Carrier for five digit mechanisms on the back of a right hand. Datum: wrist ball centre, x toward the elbow, y toward the little finger, z up.

- Hand with 4 mm padding: arch top z = -13 at the knuckles, sides of 37 mm radius.
- Four slotted strips, 12 mm wide, each clamped by an M4 knob at (-46, -36.5, -8.3), (-49, -14.3, -7.4), (-43.5, 14.3, -7.4), (-39, 36.5, -7.6). Yaw 2, -1.5, -5, -11.5°; roll 8, 4, -5, -4.5°. They mustn't swivel under 7 N at 110 mm from the knob.
- An 8 mm rod along x at z = -3.5, from x = -27 to -56.5, bringing 5.2 N m. Two M3 threads through it from below, at x = -44 and -52, take its retaining screws.
- A 28 mm thumb disc at (-12, -55, -60), facing sideways, 10° up and 12° toward the wrist. It swings ±35° on an 8 mm bush with a 14 mm flange. Its lug spans 40°, radius 9.5 to 13, 2.5 high.
- A 25 mm palm strap at x = -66.5.
- A thumb cord in a 5 mm sleeve, turning rearward near y = 8.

150 a year; sweat.

Seats that face six ways on one curved sheet suit powder printing in PA12, with no mould for 150 a year.

The wall is 3 mm at the knuckles and grows to 5 mm at the wrist; under the boss, where the moment comes in, it is 3.8 to 4.4 mm. The rod sits in a boss 11.6 mm wide, reamed to 8 mm. Over 29 mm the 5.2 N m becomes a couple of about 5,200 / 19 = 270 N, which keeps it off the two retaining screws.

Each strip lies on a pedestal 36 x 13 mm. It is relieved by 0.4 mm round the screw, so the strip bears on two end lands and resists swivelling. Brass inserts are set from below, where their flanges take the knob's pull.

The side wing ends in a round seat. A blind groove of 110° stops the disc's 40° lug after 35° each way, and the bush's flange is sunk on the skin side. The cord's sleeve turns in a printed bend of 9 mm radius. Slots of 30 x 4.5 mm take the strap.

The part in build123d (millimetres):

```python
"""Hand plate."""

import functools
from collections import namedtuple
from math import copysign, cos, radians, sin, tan
from build123d import *

Sheet = namedtuple("Sheet", "top radius flat splay sweep centre")
WALL = 3
PRINT_PLAY = 0.35
LEAD_IN = 0.3
SEAT_SPARE = 0.7
LINK_Z = -3.5
LINK_D = 8
LINK_END = -56.5
TAPER_END = -27.3
LINK_SCREW_X = (-44, -52)
PLATE = Sheet(top=-10, radius=40, flat=15, splay=0, sweep=80, centre=2)
PLATE_FRONT, PLATE_REAR, DISC_D, DISC_S = -93, 2, 28, -88
DISC_X, WING_FRONT, WING_END = PLATE_REAR - DISC_D / 2, PLATE_REAR - DISC_D, DISC_S - 4
PLATE_OUTLINE = [(PLATE_FRONT, -72, 8), (WING_FRONT - 2, -58, 5), (WING_FRONT, WING_END, 4), (PLATE_REAR, WING_END, 4),
                 (PLATE_REAR, 26, 12), (-10, 54, 12), (-86, 70, 6), (PLATE_FRONT, -14, 80)]
ROOM_SKEW, ROOM_DIP = 1.5, 1.2
ROOM = PLATE._replace(top=PLATE.top - WALL, radius=PLATE.radius - WALL, splay=-ROOM_SKEW, centre=0)
PALM_X, PALM_S, PALM_SLANT, PALM_SLOT = -66.5, 58.5, 11, (30, 4.5)
BOSS_W, BOSS_X = 11.6, (LINK_END - 0.5, TAPER_END + LEAD_IN)
DIMPLE_AT, DIMPLE_D, DIMPLE_DEPTH = (-16, -47), 24, 0.6
PEDESTAL_X, PEDESTAL_W, FOOT_BLEND = (-27, 9), 13, 1.5
HOLLOW_X, HOLLOW_DEPTH = (-19, 4.5), 0.4
INSERT_D, INSERT_L, INSERT_FLANGE = 5.6, 5, (7.1, 0.8)
RIM_X, RIM_H, RIM_ARC = (-0.8, 1.2), 3.5, (8, 58)
FAIRLEAD_AT, FAIRLEAD_R, FAIRLEAD_TURN, FAIRLEAD_D, WHITE_SLEEVE_D = (-2.5, 8.5, -8.3), 9, 75, 8.4, 5
FORK_FLOOR = 2
DISC_LEAN = 12
THUMB_SWING = 35
BUSH_D = 8
BUSH_FLANGE = (14, 1.5)
BUSH_SEAT = 3.8
LUG_R, LUG_ARC, LUG_H = (9.5, 13), 40, 2.5  # the disc's stop lug runs in a blind groove of the wing
Lever = namedtuple("Lever", "horn back tip belly heel rear rise floor")
FINGER_HEEL, FINGER_REAR = (6, 9.5), [(34, 14.5, -25)]  # contours of the finger levers; they don't shape the plate
LONG = Lever((10, 35), [(-15, 50, -24), (-37, -36, 60.5), (-76, -27, 21)], (-87, -39), [(-62, -23, -23.5), (-41, -32, -46), (-35, -13, -27)], FINGER_HEEL, FINGER_REAR, 34, FORK_FLOOR)
SHORT = Lever((10, 39), [(-9, 62, -25), (-24, -6, 42)], (-57, -24), [(-35, -4, -23.5)], FINGER_HEEL, FINGER_REAR, 34, FORK_FLOOR)
Digit = namedtuple("Digit", "name at splay lean ahead lever lifted hang cam fall swivel")
FINGERS = [Digit("index", (-46, -36.5, -8.3), 2, 8, 23, LONG, 0, 47, 0, 65.5, (-8, 22)),
           Digit("middle", (-49, -14.3, -7.4), -1.5, 4, 24, LONG, 4.5, 55, 1, 60.5, (-12, 8)),
           Digit("ring", (-43.5, 14.3, -7.4), -5, -5, 23.5, LONG, 8.5, 49, 3, 56.5, (-2.5, 14)),
           Digit("little", (-39, 36.5, -7.6), -11.5, -4.5, 23, SHORT, 16, 22, 4, 50, (-19, 18.5))]
M3_CLEAR = 3.4
M3_HEAD = 6.72
UP, DOWN = (Align.CENTER, Align.CENTER, Align.MIN), (Align.CENTER, Align.CENTER, Align.MAX)


def rounded(corners):
    """A polygon with its own radius at each corner."""
    with BuildSketch() as outline:
        Polygon(*[corner[:2] for corner in corners], align=None)
        for x, y, radius in corners:
            if radius:
                fillet(outline.vertices().sort_by_distance((x, y, 0))[0], radius)
    return outline.sketch


def wrap(sheet, x, across, out=0.0):
    """Where a point of the unrolled sheet lies, out beyond its surface."""
    splay, beyond = radians(sheet.splay), abs(across) - sheet.flat
    along, arc = x * cos(splay) + beyond * sin(splay), beyond * cos(splay) - x * sin(splay)
    if arc <= 0:
        return Vector(x, sheet.centre + across, sheet.top + out)
    turn = min(arc / sheet.radius, radians(sheet.sweep))
    skirt = arc - turn * sheet.radius
    wide = (sheet.radius + out) * sin(turn) + skirt * cos(turn)
    high = sheet.top - sheet.radius + (sheet.radius + out) * cos(turn) - skirt * sin(turn)
    return Vector(along * cos(splay) - wide * sin(splay), sheet.centre + copysign(sheet.flat + along * sin(splay) + wide * cos(splay), across), high)


def tangent_plane(sheet, x, across, toward):
    """The plane that touches the sheet there, with its x along the unrolled direction toward."""
    at = wrap(sheet, x, across)
    normal = wrap(sheet, x, across, 1) - at
    way = wrap(sheet, x + toward[0], across + toward[1]) - wrap(sheet, x - toward[0], across - toward[1])
    return Plane(at, x_dir=way - normal * way.dot(normal), z_dir=normal)


@functools.cache
def vault(sheet, out):
    """All that lies under the sheet's surface, taken out beyond it."""
    splay = radians(sheet.splay)
    side = Plane((0, sheet.centre + sheet.flat, 0), x_dir=(-sin(splay), cos(splay), 0), z_dir=(cos(splay), sin(splay), 0))
    with BuildPart() as room:
        with BuildSketch(side):
            with BuildLine():
                roll = CenterArc((0, sheet.top - sheet.radius), sheet.radius + out, 90, -sheet.sweep)
                skirt = PolarLine(roll @ 1, 60 - out, -sheet.sweep)
                Polyline(skirt @ 1, (-40, (skirt @ 1).Y), (-40, sheet.top + out), roll @ 0)
            make_face()
        extrude(amount=180, both=True)
        middle = Plane((0, sheet.centre, 0), z_dir=(0, 1, 0))
        split(bisect_by=middle)
        mirror(about=middle)
    return room.part


def trimmed(sheet, corners, outer, inner, crown=0.0, room=None, swell=lambda point: 0):
    """The sheet between two offsets, cut square to its surface along an outline; crown rounds the rim.
    With a room of its own under it, swell says how much thicker it is at a point of the outline."""
    rim = rounded(corners).face().outer_wire()
    count = round(rim.length / 2.5)
    points = [rim.position_at(k / count) for k in range(count)]
    turning = copysign(1, sum(a.cross(b).Z for a, b in zip(points, points[1:] + points[:1])))
    inward = [Vector(0, 0, turning).cross(points[(k + 1) % count] - points[k - 1]).normalized() for k in range(count)]
    loop = lambda out, share, inset: Wire([Edge.make_spline([wrap(sheet, *tuple(p + n * inset)[:2], out - share * swell(p)) for p, n in zip(points, inward)],
                                                            periodic=True, parameters=list(range(count + 1)))])
    fence = Shell.make_loft([loop(outer + 0.4, 0, crown), loop((outer + inner) / 2, 0.5, 0), loop(inner - 0.4, 1, crown)]).face()
    blank = vault(sheet, outer).cut(room or vault(sheet, inner)).solid()
    return min(blank.split(fence, keep=Keep.ALL), key=lambda part: part.bounding_box().diagonal)


def sector(inner, outer, angle):
    """A part of a ring that lies evenly about -x."""
    with BuildSketch() as part:
        with BuildLine():
            arcs = [CenterArc((0, 0), radius, 180 - angle / 2, angle) for radius in (inner, outer)]
            for end in (0, 1):
                Line(arcs[0] @ end, arcs[1] @ end)
        make_face()
    return part.sketch


def countersink():
    """The room of an M3 countersunk screw whose head's face is at the origin and whose shank points up."""
    with BuildPart() as room:
        with BuildSketch(Plane.XZ):
            Polygon((0, -12), (M3_HEAD / 2, -12), (M3_HEAD / 2, 0), (M3_CLEAR / 2, (M3_HEAD - M3_CLEAR) / 2), (M3_CLEAR / 2, 6), (0, 6), align=None)
        revolve(axis=Axis.Z)
    return room.part


def turned(corners):
    """A round piece about z from its half section (radius, z)."""
    with BuildPart() as piece:
        with BuildSketch(Plane.XZ):
            Polygon(*corners, align=None)
        revolve(axis=Axis.Z)
    return piece.part


def seat_bore(diameter, shank):
    """A bore with a lead-in at its mouth."""
    return turned([(0, 0), (diameter / 2 + LEAD_IN, 0), (diameter / 2, LEAD_IN), (diameter / 2, shank + SEAT_SPARE), (0, shank + SEAT_SPARE)])


PLATE_INSIDE = PLATE.top - WALL
ROOM_SEAT = Pos(PLATE_FRONT, PLATE.centre) * Rot(Z=ROOM_SKEW) * Rot(Y=ROOM_DIP)
WING_SEAT = tangent_plane(PLATE, DISC_X, DISC_S, (0, 1)).location * Rot(X=DISC_LEAN)


def slider_seat(digit):
    """On the hand plate's pedestal, at the clamp screw."""
    return Pos(digit.at) * Rot(Z=digit.splay) * Rot(X=digit.lean)


def insert_seat(digit):
    return slider_seat(digit) * Pos(0, 0, -HOLLOW_DEPTH)


def plate_swell(point):
    """How much thicker than its wall the plate is at a point of its outline, as unrolled."""
    turn = min(max(abs(point.Y) - PLATE.flat, 0) / PLATE.radius, radians(PLATE.sweep))
    skew = 2 * ROOM_SKEW if point.Y < 0 else 0
    return (point.X - PLATE_FRONT) * (tan(radians(skew)) * sin(turn) + tan(radians(ROOM_DIP)) * cos(turn))


FAIRLEAD_AXIS = Axis(Vector(FAIRLEAD_AT) + Vector(FAIRLEAD_R, 0, 0), (0, 0, -1))

room = ROOM_SEAT * vault(ROOM, 0)
with BuildPart() as plate:
    add(trimmed(PLATE, PLATE_OUTLINE, 0, -WALL, crown=1, room=room, swell=plate_swell))
    with BuildPart(mode=Mode.PRIVATE) as strap_room:  # the wall stays thin where the palm strap folds round it
        with Locations(tangent_plane(PLATE, PALM_X, -PALM_S - 5, (1, 0)).location):
            Box(PALM_SLOT[0] + 6, 24, 20)
        add(vault(PLATE, -WALL), mode=Mode.INTERSECT)
    add(strap_room.part, mode=Mode.SUBTRACT)
    with BuildPart(mode=Mode.PRIVATE) as dimple:
        with Locations(tangent_plane(PLATE, *DIMPLE_AT, (1, 0)).location):
            Cylinder(DIMPLE_D / 2, 8)
        add(vault(PLATE, -DIMPLE_DEPTH), mode=Mode.SUBTRACT)
    add(dimple.part, mode=Mode.SUBTRACT)
    with BuildPart(mode=Mode.PRIVATE) as pedestals:
        for digit in FINGERS:
            with BuildSketch(Plane(slider_seat(digit))):
                with Locations((sum(PEDESTAL_X) / 2, 0)):
                    RectangleRounded(PEDESTAL_X[1] - PEDESTAL_X[0], PEDESTAL_W, 4)
            extrude(amount=-24)
            with Locations(slider_seat(digit) * Pos(sum(HOLLOW_X) / 2, 0, 0)):
                Box(HOLLOW_X[1] - HOLLOW_X[0], PEDESTAL_W + 1, 2 * HOLLOW_DEPTH, mode=Mode.SUBTRACT)
        add(vault(PLATE, -WALL / 2), mode=Mode.SUBTRACT)
    add(pedestals.part)
    fillet(plate.edges(Select.NEW), FOOT_BLEND)
    with BuildPart(mode=Mode.PRIVATE) as raised:
        with BuildSketch(Plane.YZ.offset(BOSS_X[0])):
            add(rounded([(-BOSS_W / 2, PLATE_INSIDE, 0), (BOSS_W / 2, PLATE_INSIDE, 0), (BOSS_W / 2, LINK_Z + BOSS_W / 2, 4), (-BOSS_W / 2, LINK_Z + BOSS_W / 2, 4)]))
        extrude(amount=BOSS_X[1] - BOSS_X[0], dir=(1, 0, 0))
        with BuildSketch(Plane.YZ.offset(RIM_X[0])):
            roll = (PLATE.centre - PLATE.flat, PLATE.top - PLATE.radius)
            SlotArc(Edge.make_circle(PLATE.radius, Plane(roll), 90 + RIM_ARC[0], 90 + RIM_ARC[1]), 2 * RIM_H)
        rim = extrude(amount=RIM_X[1] - RIM_X[0], dir=(1, 0, 0), mode=Mode.PRIVATE)
        add(rim.fillet(0.8, [edge for face in rim.faces().filter_by(Axis.X) for edge in face.edges()]))
        add(vault(PLATE, -WALL / 2), mode=Mode.SUBTRACT)
    add(raised.part)
    mouth = Plane(FAIRLEAD_AT, x_dir=(1, 0, 0), z_dir=(0, -1, 0))
    with BuildSketch(mouth):
        Circle(FAIRLEAD_D / 2)
    revolve(axis=FAIRLEAD_AXIS, revolution_arc=FAIRLEAD_TURN)
    with BuildSketch(mouth):
        Circle((WHITE_SLEEVE_D + PRINT_PLAY) / 2)
    revolve(axis=FAIRLEAD_AXIS, revolution_arc=FAIRLEAD_TURN + 15, mode=Mode.SUBTRACT)
    with Locations(Pos(BOSS_X[1], 0, LINK_Z) * Rot(Y=-90)):  # reamed right through; the link goes in as far as its taper
        add(seat_bore(LINK_D, BOSS_X[1] - BOSS_X[0]), mode=Mode.SUBTRACT)
    with Locations(*[(x, 0, PLATE_INSIDE) for x in LINK_SCREW_X]):
        add(countersink(), mode=Mode.SUBTRACT)
    for digit in FINGERS:
        with Locations(insert_seat(digit)):
            Cylinder(INSERT_D / 2, INSERT_L, align=DOWN, mode=Mode.SUBTRACT)
            with Locations((0, 0, INSERT_FLANGE[1] - INSERT_L)):
                Cylinder((INSERT_FLANGE[0] + PRINT_PLAY) / 2, 25, align=DOWN, mode=Mode.SUBTRACT)
    for side in (-1, 1):
        slant = tan(radians(PALM_SLANT)) / sin((PALM_S - PLATE.flat) / PLATE.radius)
        with BuildSketch(tangent_plane(PLATE, PALM_X, side * PALM_S, (1, -side * slant))):
            SlotOverall(*PALM_SLOT)
        extrude(amount=6, both=True, mode=Mode.SUBTRACT)
    with BuildPart(mode=Mode.PRIVATE) as seat:  # the wing ends in a round seat that leans toward the wrist
        with Locations(WING_SEAT):
            Cylinder(DISC_D / 2 + 1.5, 15, align=DOWN)
        add(room, mode=Mode.SUBTRACT)
    add(seat.part)
    with Locations(WING_SEAT):
        Cylinder(DISC_D / 2 + 1.5, 10, align=UP, mode=Mode.SUBTRACT)
        Cylinder((BUSH_D + PRINT_PLAY) / 2, BUSH_SEAT, align=DOWN, mode=Mode.SUBTRACT)  # the thumb's swing bearing
    with Locations(WING_SEAT * Pos(0, 0, -BUSH_SEAT)):
        Cylinder(BUSH_FLANGE[0] / 2 + 0.5, 10, align=DOWN, mode=Mode.SUBTRACT)
    with BuildSketch(Plane(WING_SEAT)):  # the groove that stops the swing
        add(sector(LUG_R[0] - PRINT_PLAY, LUG_R[1] + PRINT_PLAY, LUG_ARC + 2 * THUMB_SWING))
    extrude(amount=-LUG_H - PRINT_PLAY, mode=Mode.SUBTRACT)

result = plate.part
```
